This short column holds the touch screen of a quilting machine at a reading angle, and hides its cable.

The datum is the centre of a flat steel base disc's upper face, with the axis upright.

- Lower end: sits on that disc. The disc has a 26 mm hole in the middle, and three screw heads whose inner edges are 23.5 mm from the axis. A hex key must reach them.
- Upper end: carries a flat steel plate tilted 40° from level, low toward the operator. The plate's underside crosses the axis 128 mm above the datum, and has a 20 mm cable hole there.
- A 6 mm cable runs up inside.
- A person leaning on the screen's upper edge puts 150 N on it, 205 mm above the datum.
- Both ends are joined for good; 200 a year.

The cable asks for a hollow part, and the screws for a slim one. Round tube of 35 mm outside diameter and 2 mm wall does both. Its 31 mm bore surrounds the disc's hole, and its outside stays 6 mm from the screw heads.

Strength is ample. The moment is 150 × 205 = 30.8 N m and the section modulus 1,620 mm³, so the tube sees 19 MPa. The wall is chosen for easy welding.

The lower end is sawn square. The upper end is sawn at the screen's 40° tilt, so the plate lies on the full rim and the cut itself sets the angle. That makes the tube 128 mm long on its axis, about 113 mm at the front and 143 mm at the back.

It is S235, welded to disc and plate, and painted with them. Two saw cuts make it, with nothing to drill.

CAD program (CadQuery, mm):

```python
"""Stand tube. The origin is on the base disc's underside, 5 mm below the brief's datum, so the tube starts at z = 5."""

import cadquery as cq

UPRIGHT_T = 5
PEDESTAL_AT = (-1640, 70)
PEDESTAL_Z = (305, 850)
SCREEN = (280, 180, 40)
SCREEN_AT = (-1665, 30, 1012)
SCREEN_TILT = 40
STAND_TUBE = (35, 2)
STAND_PLATE = (125, 125, 4)

SCREEN_PLACE = cq.Location(SCREEN_AT, (1, 0, 0), SCREEN_TILT)
STAND_PLACE = cq.Location((*PEDESTAL_AT, PEDESTAL_Z[1] + UPRIGHT_T))
STAND_TOP = STAND_PLACE.inverse * SCREEN_PLACE * cq.Location((0, 0, -SCREEN[2] - STAND_PLATE[2]))

d, wall = STAND_TUBE
above = cq.Workplane(cq.Plane(STAND_TOP)).rect(200, 200).extrude(200)
result = (
    cq.Workplane("XY", origin=(0, 0, UPRIGHT_T))
    .circle(d / 2)
    .circle(d / 2 - wall)
    .extrude(200 - UPRIGHT_T)
    .cut(above)
)
```
